- Holds one end of a 4 mm hardened pin on the cheek of a leg's fork.
- Measured from the joint centre along the pin: the cheek runs from 10.5 to 18 mm, where the fork's outside is a 36 mm circle. It is 16 mm wide, and its end face is level with the pin's axis, with a half-round seat.
- The cheek has M2 threads 14 mm out, 5 mm to either side of the pin, usable to 4.5 mm deep.
- A joint block's end face stands at 10.5 mm.
- A plate lies 6 mm beyond the pin's axis; the fork swings toward it into a pocket, so nothing may stick out beyond the fork's outline.
- Load: 125 N away from the cheek, without slip.
- Indoor air, no coating wanted on the seat.
- Yearly need: 3,600.

With the plate 6 mm away, the cap has to be low, and its screws must not stand higher than it does. It rises 4.5 mm above the pin's axis. The M2 heads sit in 4.2 mm counterbores, 2.2 mm deep, and stay below the top. Flanks at 30° on either side of an 8 mm ridge cut the radius that the corners sweep round the pin from 9.2 to 8.3 mm.

The outer edge follows the fork's 36 mm circle, and the inner edge stops at 10.6 mm, so that the cap can be pushed in against the block. A gap of 0.3 mm to the cheek puts all the force on the pin: two screws at 0.2 N·m pull about 1,000 N against 125 N.

Over the pin 2.5 mm of metal is left, 7.4 mm long, which sees 1,000 × 10 / 4 / 7.7 = about 325 MPa. Tempered 420 stainless bears that and needs no plating. The piece is milled, since outline, seat and slopes face different ways.

CAD program (build123d, mm):

```python
"""Fork cap."""

from math import radians, tan
from build123d import *

CLEAR = {2: 2.4, 2.5: 2.9, 3: 3.4, 4: 4.5, 6: 6.6}
PIN_D = 4
CAP_GAP = 0.3
CAP_H = 4.5
CAP_W = 16
CAP_RIDGE = 4
CAP_SLOPE = 30
CAP_SEAT = 2.3
CAP_AT = 12
CAP_SCREW = 5
FORK_CAP_AT = 14
FORK_CAP_INNER = 10.6
FORK_CAP_SPOT = 4.2
STRUT_D = 36
DOWN = (Align.CENTER, Align.CENTER, Align.MAX)


def bore(d, depth):
    Cylinder(d / 2, depth, align=DOWN, mode=Mode.SUBTRACT)


def cap_holes(seat, ends=(-1, 1), z=0, at=CAP_AT):
    return [seat * Pos(end * at, y, z) for end in ends for y in (-CAP_SCREW, CAP_SCREW)]


def cap_roof():
    """A cap seen along its pin: a ridge, two slopes and the pin's seat."""
    eaves = CAP_H - (CAP_W / 2 + 1 - CAP_RIDGE) * tan(radians(CAP_SLOPE))
    with BuildSketch(Plane.YZ) as roof:
        Polygon((-CAP_W / 2 - 1, CAP_GAP), (CAP_W / 2 + 1, CAP_GAP), (CAP_W / 2 + 1, eaves), (CAP_RIDGE, CAP_H), (-CAP_RIDGE, CAP_H), (-CAP_W / 2 - 1, eaves), align=None)
        Circle(PIN_D / 2, mode=Mode.SUBTRACT)
    return roof.sketch


def fork_cap_outline():
    with BuildSketch() as outline:
        with Locations(Rot(0, 0, 180)):
            Circle(STRUT_D / 2)
        with Locations((FORK_CAP_INNER, 0)):
            Rectangle(STRUT_D, CAP_W, align=(Align.MIN, Align.CENTER), mode=Mode.INTERSECT)
    return outline.sketch


outline = fork_cap_outline()
at = FORK_CAP_AT
hole = CLEAR[2]
spot_face = FORK_CAP_SPOT

roof = cap_roof()
with BuildPart() as cap:
    extrude(outline, CAP_H)
    extrude(roof, STRUT_D, both=True, mode=Mode.INTERSECT)
    with Locations(*cap_holes(Location(), [1], CAP_H, at)):
        bore(hole, CAP_H)
        if spot_face:
            bore(spot_face, CAP_H - CAP_SEAT)

result = cap.part
```
